Largest moving tube of a telescopic ram; heights are from its foot, closed.

- **Outside:** it slides 275 mm in an 82 bore, through a 78 rod seal (lips at 366) and a 78.1 bush. Two guide rings, 74 inside and 14.9 wide, ride on it; the upper meets a stop at 348.9.
- **Inside:** a 63 ram on guides 66.9 across, the lowest from 18. A lifting ring, 69.6 × 6, lies from 11.5; an equal stop ring from 348.9.
- **Mouth, below the rim at 401:** wiper 71 × 4, top at 6; snap ring 69.5 × 1.5, top at 12; bush 66.9 across, 13.5 to 26, with a 67.8 collar down to 16.4; seal 71 × 8 from 26.

Oil at 180 bar, 270 at proof, must pass from outside to inside. The lifting ring carries 30 kN, the stop ring 56. Mud and salt. 1,500 a year.

A tube that is both ram and cylinder needs a hard outside and a true bore. I use drawn 42CrMo4, quenched and tempered, honed inside, ground outside and hard chromed 0.03 mm thick to 78.

With a 67 bore the wall is 5.5. It thins to 3.5 over the seal groove. Even a long tube that thin would see 288 MPa at 270 bar, against a yield of 650.

The upper guide groove starts at 59, so the guide's top at 73.9 meets the stop after 275 mm. The lower starts at 25, more than 7 mm above the lifting ring's groove, so the two don't thin the same piece of wall.

Oil passes through 8 mm cross holes at 48 and 81. At full stroke the upper one ends at 360, 6 short of the seal lips. A 1 × 2.5 lead-in at the rim spares the seal during assembly.

CAD program (CadQuery, mm):

```python
"""First stage."""

import cadquery as cq

EDGE = 0.5  # broken edges
FIT = 0.1  # play of a running or slip fit, across the diameter or the width
BARREL_D = 100
RODS = (78, 63, 48)  # first stage, second stage, plunger; over the chrome
PLATING = 0.03  # hard chrome, a side
GROUND = [rod - 2 * PLATING for rod in RODS]
TOP_Z = 441  # the three end level
LEAD_W, LEAD_H = 1, 2.5  # lead-in for the seals (ISO 5597), its edges polished round
STROKE = 275  # of each stage
GAP = 2  # oil gap between a stage and the bore round it
THROAT, THROAT_EDGE, THROAT_L = 2.5, 1, 16.5
WIPER = (4, 6, 4)  # its lip stays 1.5 under the lead-in of the closed stage
SNAP = (3.25, 12, 1.6)  # for the snap ring over the bearing ring
SEAL = (4, 26, 8.3)  # 0.3 longer than the seal
WIRE_T = dict(zip(RODS, (3.5, 3, 3)))
WIRE_W = 6
RING_CLEAR = 0.3
RING_D = {rod: rod + 2 * (RING_CLEAR + WIRE_T[rod]) for rod in RODS}
BASE_T = 40
LENGTH = TOP_Z - BASE_T
TAIL_W, TAIL_H = 1.5, 4  # taper round the foot; it leads the lifting rings onto the two inner stages, and this one only shares the shape
GUIDE_LOW, GUIDE_HIGH = (25, 18, 11), 59  # two grooves; the lower stays clear of the lifting ring's groove in the same wall
GUIDE_W = 15
GUIDE_SINK = 2
CROSS_D, CROSS_Z = 8, (48, 81)  # oil holes
LIFT_PLAY = 0.5  # between lifting ring and guide, when closed
LIFT_Z = [z - LIFT_PLAY - WIRE_W for z in GUIDE_LOW[1:]]  # undersides of the lifting rings
STOP_Z = GUIDE_HIGH + GUIDE_W - FIT + STROKE  # undersides of the stop rings, over the base


def turned(points):
    """A half section, revolved about Z."""
    return cq.Workplane("XZ").polyline(points).close().revolve(360, (0, 0), (0, 1))


def groove(d1, d2, z, width):
    """Clears between two diameters, from z upward."""
    return cq.Workplane("XY", origin=(0, 0, z)).circle(d2 / 2).circle(d1 / 2).extrude(width)


def mouth(rod, top):
    """The throat, and the grooves for wiper, snap ring and seal."""
    throat = rod / 2 + THROAT
    cutter = turned([(rod / 2, top - THROAT_L - THROAT), (throat, top - THROAT_L), (throat, top - THROAT_EDGE),
                     (throat + THROAT_EDGE, top), (rod / 2, top)])
    for height, depth, width in (WIPER, SNAP, SEAL):
        cutter = cutter.union(groove(rod, rod + 2 * height, top - depth - width, width))
    return cutter


def ring_groove(rod, z):
    """For a stop ring or a lifting ring."""
    return groove(rod, RING_D[rod], z, WIRE_W + FIT)


def ram_wall(i, bore):
    """A stage's wall, with tapered tail, lead-in and guide grooves."""
    rod, r, b = RODS[i], GROUND[i] / 2, bore / 2
    wall = turned([(b + EDGE, 0), (r - TAIL_W, 0), (r, TAIL_H), (r, LENGTH - LEAD_H), (r - LEAD_W, LENGTH),
                   (b, LENGTH), (b, EDGE)])
    for z in (GUIDE_LOW[i], GUIDE_HIGH):
        wall = wall.cut(groove(rod - 2 * GUIDE_SINK, rod, z, GUIDE_W))
    return wall


def cross_holes():
    return cq.Workplane("XZ").pushPoints([(0, z) for z in CROSS_Z]).circle(CROSS_D / 2).extrude(BARREL_D / 2, both=True)


i = 0

inner = RODS[i + 1]
stage = (
    ram_wall(i, inner + 2 * GAP)
    .cut(mouth(inner, LENGTH))
    .cut(ring_groove(inner, STOP_Z - FIT))
    .cut(ring_groove(inner, LIFT_Z[i]))
    .cut(cross_holes())
)

result = stage
```
